The hinged trailing edge that rolls a survey aircraft, on its right wing. In mm: x outboard from the centreline, y aft of the wing root's leading edge, z up.

- Fills a recess from x 529.5 to 879.5, behind a wall at y 221.4, and continues the wing's surfaces: flat underside at z 103, trailing edge 3 thick, from y 298 inboard to y 272 outboard.
- Turns about y 222, z 115: 22° up, 28° down, without touching the wing.
- Three hinges at x 580, 705 and 830: knuckles 4.4 wide, shanks Ø2.5 glued over 17.
- A control horn sits below x 634, y 240. Its back plate, 16 × 8 × 5, lies flush on top; two M2 screws, 10 apart along x, join them.
- The horn brings up to 0.5 N m.
- 400 a year.

As a continuation of the wing, the aileron takes its outer shape from it. It is small and thin, so I mould it as solid foam; coring would save little and weaken the hinge seats.

The nose starts 0.6 mm behind the hinge line and falls away at 25° above and 31° below. That is 3° more than the throw each way, so the surface never meets the wing. The ends stop 1.5 mm short of the recess.

The hinge holes slope down by 13° toward the rear. At the outer hinge the foam is less than 12 mm thick where the shank ends, and a level hole would break out through the top.

Notches 5.4 mm wide clear the knuckles. The horn's plate has its own seat, with floor at z 113.5, and clamps the foam between itself and the horn.

The model, in build123d:

```python
"""Right aileron. Here x runs to the left, so the part lies at negative x: the brief's x 634 is -634."""

import math
from functools import cache
from build123d import *

SIDES = (1, -1)  # left, right
DRAFT = 1.2
SLOPE = math.tan(math.radians(DRAFT))
CLARK_Y = [(0, 3.5, 3.5), (1.25, 5.45, 1.75), (2.5, 6.5, 1.15), (5, 7.9, 0.5), (10, 9.6, 0.1), (15, 10.68, 0.03), (20, 11.36, 0.01),
           (30, 11.7, 0), (40, 11.4, 0), (50, 10.52, 0), (60, 9.15, 0), (70, 7.35, 0), (80, 5.22, 0), (90, 2.8, 0), (97, 0.9, 0), (100, 0, 0)]
TRAILING_EDGE = 3
WING_Z, CHORD, WING_T = 103, 298, 34
ROOT_X = 112
WING = [(ROOT_X - 1, 0, CHORD, WING_Z, WING_T), (530, 6, CHORD, WING_Z, 33), (700, 10, 290, WING_Z, 31), (880, 19, 272, WING_Z, 26.5),
        (950, 30, 261, WING_Z, 24.5), (1000, 50, 253, 106, 21), (1040, 82, 248, 111, 15), (1066, 122, 246, 116, 9), (1080, 178, 245, 119, 3)]
AILERON_X, AILERON_Y, AILERON_Z, AILERON_RANGE = (531, 878), 222, 115, (-28, 22)
AILERON_HINGES, HINGE_DROOP = (580, 705, 830), 13
HINGE_GAP, HINGE_D, HINGE_LONG, HINGE_NOTCH = 0.6, 2.5, 20, (5.4, 6)
HORN_X = 634
HORN_Y = 240
HORN_PITCH = 10
HORN_SEAT = 113.5


def lean(degrees):
    return math.tan(math.radians(degrees))


def outline(points, radii=0):
    """A closed wire through the points of one plane, its corners rounded."""
    points = [Vector(p) for p in points]
    radii = radii if isinstance(radii, list) else [radii] * len(points)
    corners = []
    for before, at, after, r in zip(points[-1:] + points, points, points[1:] + points[:1], radii):
        a, b = (before - at).normalized(), (after - at).normalized()
        half = math.acos(a.dot(b)) / 2
        run = r / math.tan(half)
        corners.append((at + a * run, at + (a + b).normalized() * (r / math.sin(half) - r), at + b * run, r))
    edges = []
    for (start, middle, end, r), following in zip(corners, corners[1:] + corners[:1]):
        edges += [Edge.make_three_point_arc(start, middle, end)] if r else []
        edges.append(Edge.make_line(end, following[0]))
    return Wire(edges)


def grown(points, by):
    """A polygon with its sides moved outward."""
    points = [Vector(p) for p in points]
    turn = math.copysign(1, sum(a.cross(b).Z for a, b in zip(points, points[1:] + points[:1])))
    out = []
    for before, at, after in zip(points[-1:] + points, points, points[1:] + points[:1]):
        m, n = (way.normalized().cross(Vector(0, 0, turn)) for way in (at - before, after - at))
        out.append(at + (m + n) * (by / (1 + m.dot(n))))
    return out


def span(a0, a1, b0, b1):
    return [(a0, b0), (a1, b0), (a1, b1), (a0, b1)]


def drafted(plane, points, floor, mouth, r=0):
    """A prism that has the outline at its floor and opens toward its mouth."""
    ends = ((floor, 0), (mouth, abs(mouth - floor) * SLOPE))
    return Solid.make_loft([plane.offset(at) * outline(grown(points, by), r) for at, by in ends], ruled=True)


def pin(floor, mouth, d, slope=SLOPE):
    """A round core or boss that has its diameter at the floor and opens toward the mouth."""
    way = Vector(mouth) - Vector(floor)
    plane = Plane(floor, z_dir=way)
    return Solid.make_cone(d / 2, d / 2 + way.length * slope, way.length, plane) if slope else Solid.make_cylinder(d / 2, way.length, plane)


def rod(a, b, d):
    return pin(a, b, d, 0)


def drilled(at, along, d, depth):
    """A hole as a twist drill leaves it."""
    end = Vector(at) + Vector(along).normalized() * depth
    return rod(at, end, d).fuse(Solid.make_cone(d / 2, 0, d / 2 * lean(31), Plane(end, z_dir=along)))


def less(shape, tools):
    for tool in tools:
        shape = shape.cut(tool)
    return shape


def even(rows, count, sizes):
    """Rows at even steps, on curves that pass through the given ones and never overshoot them."""
    steps = [math.hypot(b[0] - a[0], max(abs(v - u) for u, v in zip(a[1:sizes], b[1:sizes]))) for a, b in zip(rows, rows[1:])]
    rates = [[(v - u) / h for u, v in zip(a, b)] for a, b, h in zip(rows, rows[1:], steps)]
    slopes = [rates[0], *([2 * p * q / (p + q) if p * q > 0 else 0 for p, q in zip(a, b)] for a, b in zip(rates, rates[1:])), rates[-1]]
    out = []
    for i in range(count):
        s, k = i * sum(steps) / (count - 1), 0
        while k < len(steps) - 1 and s > steps[k]:
            s, k = s - steps[k], k + 1
        t, h = s / steps[k], steps[k]
        out.append([(1 + 2 * t) * (1 - t) ** 2 * a + t * (1 - t) ** 2 * h * p + t * t * (3 - 2 * t) * b + t * t * (t - 1) * h * q
                    for a, b, p, q in zip(rows[k], rows[k + 1], slopes[k], slopes[k + 1])])
    return out


def wing_section(x, front, rear, under, thick, inset=0.0):
    """The wing's aerofoil at x, or the line that lies inset inside it."""
    at = lambda percent, ordinate: (front + (rear - front) * percent / 100, under + thick * ordinate / CLARK_Y[7][1])
    lower = [at(p, low) for p, _, low in CLARK_Y[7:0:-1]]
    upper = [(y, z + TRAILING_EDGE * p / 100) for p, high, _ in CLARK_Y for y, z in [at(p, high)]]
    marks = [-math.sqrt(row[0]) for row in CLARK_Y[7:0:-1]] + [math.sqrt(row[0]) for row in CLARK_Y]
    if inset > 1:
        upper, marks = upper[:-1], marks[:-1]
    points = [Vector(x, p.X, p.Y) for p in grown([*lower, *upper, (upper[-1][0], under)], -inset)]
    curve = Edge.make_spline(points[:-1], parameters=marks)
    return Wire([curve, Edge.make_line(points[-2], points[-1]), Edge.make_line(points[-1], points[0])])


@cache
def wing_rows():
    return even(WING, 40, 3)


@cache
def wing_skin():
    return Solid.make_loft([wing_section(*row) for row in wing_rows()])


def under_pocket(x0, x1, y0, y1, ceiling, r=0):
    return drafted(Plane.XY, span(x0, x1, y0, y1), ceiling, WING_Z - 8, r)


def hinge_notch(x, y):
    return span(x - HINGE_NOTCH[0] / 2, x + HINGE_NOTCH[0] / 2, y - HINGE_NOTCH[1] / 2, y + HINGE_NOTCH[1] / 2)


def bevelled(x0, x1, y, z, up, down):
    """All that lies behind a hinge line at y, z between x0 and x1; the nose is bevelled for the throw both ways."""
    nose = [(y + HINGE_GAP, z), (y + HINGE_GAP + 20 * lean(up), z + 20), (y + 120, z + 20), (y + 120, z - 20), (y + HINGE_GAP + 20 * lean(down), z - 20)]
    return Solid.extrude(Face(outline([(x0, *p) for p in nose])), (x1 - x0, 0, 0))


@cache
def aileron_skin():
    blank = bevelled(*AILERON_X, AILERON_Y, AILERON_Z, AILERON_RANGE[1] + 3, 3 - AILERON_RANGE[0])
    seat = drafted(Plane.XY, span(HORN_X - 8.2, HORN_X + 8.2, HORN_Y - 4.2, HORN_Y + 4.2), HORN_SEAT, 130)
    return (wing_skin() & blank).cut(seat)


def aileron_hollows():
    """Notches for the hinges, and the draft of both ends."""
    return [*(drafted(Plane.XY, hinge_notch(x, AILERON_Y), 128, WING_Z - 7) for x in AILERON_HINGES),
            *(under_pocket(a, b, AILERON_Y - 9, CHORD + 9, 128) for a, b in ((AILERON_X[0] - 9, AILERON_X[0]), (AILERON_X[1], AILERON_X[1] + 9)))]


def aileron_holes(side):
    way = Vector(0, 1, -lean(HINGE_DROOP)).normalized()
    return [*((Vector(side * x, AILERON_Y, AILERON_Z) + way * 2.5, way, HINGE_D, HINGE_LONG - 2) for x in AILERON_HINGES),
            *(((side * HORN_X + k * HORN_PITCH / 2, HORN_Y, HORN_SEAT), (0, 0, -1), 2.2, HORN_SEAT - WING_Z + 1) for k in SIDES)]


def make_left_aileron():
    with BuildPart() as part:
        add(less(aileron_skin(), aileron_hollows()))
        add([drilled(*hole) for hole in aileron_holes(1)], mode=Mode.SUBTRACT)
    return part.part


with BuildPart() as part:
    add(make_left_aileron())
    mirror(about=Plane.YZ, mode=Mode.REPLACE)

result = part.part
```
